This crosspiece closes the back of a vending cabinet between two glazed doors below and a screwed cover above.

Datum: cabinet centre line, top edge of the door opening, rear outer face.

1. It joins two posts whose facing flanges are 770 mm apart and 18 mm deep.
2. The cover's opening starts 75 mm up. Three M4 screws hold the cover here, 61 mm up, at 0 and ±340 mm.
3. A ceiling tray meets it from inside: underside 35 mm up, with a 20 mm upstand 1.5 mm in from the rear face.
4. The doors are 18 mm deep, flush with the rear face, and end 2 mm below the opening's edge. They must stop against this piece.
5. Their upper hinge pins, 5.9 mm thick, enter at ±372.5 mm, 10 mm in. Each is pulled sideways with about 8 N.
6. Door switches are bonded behind the stop at ±45 mm.

Yearly need: 300, coated with the cabinet.

One folded strip can be rail, hinge plate and door stop together. I use 1.5 mm DC01, cut by laser so that all holes come with the blank.

The web is 75 mm high and flush with the rear face. It lies against the ceiling's upstand, where the two are welded. Both edges fold inward by 18 mm, as deep as the post flanges, which makes a stiff channel over the 770 mm span. The upper fold leaves the cover a smooth edge.

The lower fold carries the 6.2 mm hinge holes, then turns down by 12 mm. The doors end 2 mm below the edge, so this lip overlaps them by 10 mm, and its face is 18 mm in, where a shut door touches it. The lip ends 30 mm short of each post. Three 5.4 mm holes take M4 clinch nuts, because 1.5 mm sheet is too thin for a useful M4 thread.

The model, in CadQuery:

```python
"""Header rail, drawn where it stands in the cabinet: X = 0 is the centre line, Y = 230 the rear outer face, and Z = 1350 the top edge of the door opening, measured from the ground."""

import cadquery as cq

DEPTH = 460
T = 1.5
YO = DEPTH / 2
FOLD = 18  # depth of doors and of the flanges round them
LIP, LIP_HALF = 12, 355  # door stops on the rear rails
POST_X = 385
GLAZED_GAP_Z = (835, 1350)
TOP_GAP_Z = (1425, 1715)
HINGE_GAP = 3.5
PIVOT_EDGE, PIVOT_DEEP, PIVOT_HOLE = 9, 10, 6.2  # concealed pivots
COVER_SCREWS = [(x, TOP_GAP_Z[0] - 14) for x in (-340, 0, 340)]

REAR_PIVOT_X = POST_X - HINGE_GAP - PIVOT_EDGE
GLAZED_PIVOTS = [-REAR_PIVOT_X, REAR_PIVOT_X]

inner = YO - FOLD
z0, z1 = GLAZED_GAP_Z[1], TOP_GAP_Z[0]
R = 2 * T  # outside radius of the folds; the inside radius is T

# the rail's section is drawn here: (y, z)
rail = (
    cq.Workplane("YZ")
    .moveTo(inner, z0 - LIP)
    .lineTo(inner, z0 - T)
    .tangentArcPoint((inner + T, z0), relative=False)
    .lineTo(YO - R, z0)
    .tangentArcPoint((YO, z0 + R), relative=False)
    .lineTo(YO, z1 - R)
    .tangentArcPoint((YO - R, z1), relative=False)
    .lineTo(inner, z1)
    .lineTo(inner, z1 - T)
    .lineTo(YO - R, z1 - T)
    .tangentArcPoint((YO - T, z1 - R), relative=False)
    .lineTo(YO - T, z0 + R)
    .tangentArcPoint((YO - R, z0 + T), relative=False)
    .lineTo(inner + T, z0 + T)
    .tangentArcPoint((inner - T, z0 - T), relative=False)
    .lineTo(inner - T, z0 - LIP)
    .close()
    .extrude(POST_X, both=True)
)

# the door stop ends short of the posts
notches = (
    cq.Workplane("XY", origin=(0, inner + 0.5, z0))
    .rarray(POST_X + LIP_HALF, 1, 2, 1)
    .box(POST_X - LIP_HALF, 2 * T + 1, 2 * LIP)
)

pivots = (
    cq.Workplane("XY", origin=(0, YO - PIVOT_DEEP, z0 - T))
    .pushPoints([(x, 0) for x in GLAZED_PIVOTS])
    .circle(PIVOT_HOLE / 2)
    .extrude(2 * T)
)

# clinch nuts M4
nuts = (
    cq.Workplane("XZ", origin=(0, YO, 0))
    .pushPoints(COVER_SCREWS)
    .circle(5.4 / 2)
    .extrude(T)
)

result = rail.cut(notches).cut(pivots).cut(nuts)
```
